Setters turn this sleeve to choose where an air cylinder's outward stroke ends. It sits on the tail rod and carries a soft buffer that strikes the floor of a well. Datum: the face under the buffer, in mm.

- Rod: M8 x 0.75. Its 9.96 plain part ends 2.7 ahead of the datum at full stroke; a relief 1.2 long lies between it and the thread.
- Adjustment: 10 forward from there, ending firmly against the plain part, with at least 8 of thread still engaged.
- Buffer: 18.6 outside; its collar, 15.5 in diameter and 2.5 long, has a 0.4 bead at its end.
- Well: 20 in diameter. The sleeve must enter it completely.
- A lock nut, 11 across flats, jams on the rear end with 4 N m.
- Blow: about 2.5 kN.
- 1,500 a year; set with an open spanner.

After 10 mm of adjustment the rod's plain part reaches 7.3 mm into the sleeve. A 10.5 mm counterbore of exactly that depth lets it in, and its floor is the end stop. The thread behind it is 9.2 mm long, of which 8 mm still hold at that setting.

In front, a 19 mm barrel backs the whole buffer and clears the well by 0.5 mm a side. Its seat is undercut by 0.4 mm, so the buffer snaps in and can be replaced without adhesive.

The hexagon is 16 mm across flats and 7.5 mm long. Its corners measure under 18.5 mm, so it follows the barrel into the well. A 12.5 mm neck gives the lock nut a round face.

The sleeve is turned and tapped from free-cutting steel bar, the hexagon is milled, and the whole is zinc plated.

The model, in OpenSCAD:

```openscad
// Stop sleeve.

$fn = 96;
eps = 0.01;

LEAD = 0.4;
BREAK = 0.2;
// depth and width of the undercut that the buffer's bead snaps into
BARB = 0.4;
BARB_W = 0.8;
TAIL_THREAD_D = 8;
SLEEVE_D = 19;
SLEEVE_BARREL = 5.5;
SLEEVE_AF = 16;
SLEEVE_HEX_L = 7.5;
SLEEVE_NECK_D = 12.5;
SLEEVE_NECK = 3.5;
SLEEVE_L = SLEEVE_BARREL + SLEEVE_HEX_L + SLEEVE_NECK;
SLEEVE_BORE = 10.5;
SLEEVE_SINK = 7.3;  // 8 mm of thread stay engaged at the shortest stroke
BUFFER_COLLAR_D = 15.5;
BUFFER_COLLAR = 2.5;

// A round piece, from the (diameter, z) corners of its half section.
module turned(corners) {
    rotate_extrude()
        polygon([for (c = corners) [c[0] / 2, c[1]]]);
}

// A stepped hole down from z = 0, from (diameter, depth) steps, with a chamfered mouth.
module hole(steps, lead = 0) {
    mouth_d = steps[0][0] + 2 * lead;
    last = len(steps) - 1;
    turned([
        [0, eps],
        [mouth_d, eps],
        if (lead > 0) [mouth_d, 0],
        for (i = [0 : last])
            for (z = [i == 0 ? lead : steps[i - 1][1], steps[i][1]])
                [steps[i][0], -z],
        [0, -steps[last][1]]
    ]);
}

// The 45 degree chamfer of a hole's mouth at z = 0.
module mouth(d, width) {
    translate([0, 0, -width - eps])
        cylinder(r1 = d / 2 - eps, r2 = d / 2 + width + eps, h = width + 2 * eps);
}

// A hexagon on z = 0 whose upper corners are turned off at 30 degrees outside crown_d.
module hexagon_blank(across, height, crown_d) {
    corner_d = across / cos(30) + BREAK;
    fall = (corner_d - crown_d) / 2 * tan(30);
    intersection() {
        linear_extrude(height + eps)
            circle(d = across / cos(30), $fn = 6);
        turned([
            [0, 0],
            [corner_d, 0],
            [corner_d, height - fall],
            [crown_d, height],
            [0, height]
        ]);
    }
}

// A round seat with an undercut at its floor, for a ring's bead.
module snap_seat(d, depth) {
    hole([[d, depth - BARB_W], [d + 2 * BARB, depth]], lead = LEAD);
}

module sleeve() {
    difference() {
        union() {
            turned([
                [0, 0],
                [SLEEVE_D - 2 * BREAK, 0],
                [SLEEVE_D, BREAK],
                [SLEEVE_D, SLEEVE_BARREL],
                [0, SLEEVE_BARREL]
            ]);
            translate([0, 0, SLEEVE_BARREL - eps])
                hexagon_blank(SLEEVE_AF, SLEEVE_HEX_L + eps, SLEEVE_AF + BREAK);
            turned([
                [0, BREAK],
                [SLEEVE_NECK_D, BREAK],
                [SLEEVE_NECK_D, SLEEVE_L - BREAK],
                [SLEEVE_NECK_D - 2 * BREAK, SLEEVE_L],
                [0, SLEEVE_L]
            ]);
        }
        rotate([180, 0, 0]) {
            snap_seat(BUFFER_COLLAR_D, BUFFER_COLLAR);
            hole([[SLEEVE_BORE, SLEEVE_SINK], [TAIL_THREAD_D, SLEEVE_L + eps]]);
        }
        translate([0, 0, SLEEVE_L])
            mouth(TAIL_THREAD_D, BREAK);
    }
}

sleeve();
```
